A steel lever lands on this buffer up to three times a second with 0.04 J, and the force should stay near 160 N, at 0 to 60 °C. The buffer is pressed into a seat 2.5 mm in diameter and 3 mm deep in the end of an M5 screw, which is the datum; a steel bore 5.2 mm wide surrounds it to 2.7 mm ahead of that end, and the lever must touch the buffer before it touches that bore's rim. It has to be replaceable without glue, and 16,000 are needed each year.

To absorb 0.04 J with a force that rises evenly to 160 N, the buffer must give 2 × 0.04 / 160 = 0.5 mm. Its 4 mm head stands 1.3 mm ahead of the steel rim, so the lever stays clear of metal. The true peak force depends on the material at speed and must be tested.

- TPU of 55 Shore D, injection-moulded, carries the load: 160 N on a head about 4.5 mm across is roughly 10 MPa.
- The head leaves 0.35 mm all round in the bore, room to swell when squeezed.
- The stem is 2.56 mm across, with six ribs out to 2.8 mm. They grip the 2.5 mm seat without glue, and a tapered end starts them.
- The stem is 2.7 mm long in a 3 mm seat. It can lengthen when pressed in, and the head still sits flat on the screw's end.
- The mould parts under the head.

The part in CadQuery (millimetres):

```python
"""Buffer. Polyurethane, 55 Shore D, drawn free. Pressed in, the ribbed stem lengthens and fills its seat, so that the whole face bears."""

from math import radians, tan
import cadquery as cq

CHAMFER = 0.3
MOULD_DRAFT = 0.5
BUFFER_D, BUFFER_H, BUFFER_EDGE, STEM_D, STEM_L = 4.5, 4, 0.15, 2.5, 3
STEM_PRESS, RIB_PRESS, RIB_D, RIBS = 0.06, 0.3, 0.6, 6             # ribs hold the buffer's stem


def slope(angle):
    return tan(radians(angle))


def turned(*points):
    """The solid of revolution about Z of an outline of (radius, z) corners."""
    return cq.Workplane("XZ").polyline(points).close().revolve(360, (0, 0, 0), (0, 1, 0))


core, crest, length = (STEM_D + STEM_PRESS) / 2, (STEM_D + RIB_PRESS) / 2, 0.9 * STEM_L
r = BUFFER_D / 2 - BUFFER_H * slope(MOULD_DRAFT)
ribs = cq.Workplane("XY").polarArray(crest - RIB_D / 2, 0, 360, RIBS).circle(RIB_D / 2).extrude(length)
buffer = (
    cq.Workplane("XY")
    .circle(core)
    .extrude(length)
    .union(ribs)
    .intersect(turned((0, 0), (BUFFER_D / 2, 0), (BUFFER_D / 2, length - 2), (core - CHAMFER, length), (0, length)))
    .union(turned((0, -BUFFER_H), (r - BUFFER_EDGE, -BUFFER_H), (r, BUFFER_EDGE - BUFFER_H), (BUFFER_D / 2, 0), (0, 0)))
)

result = buffer
```
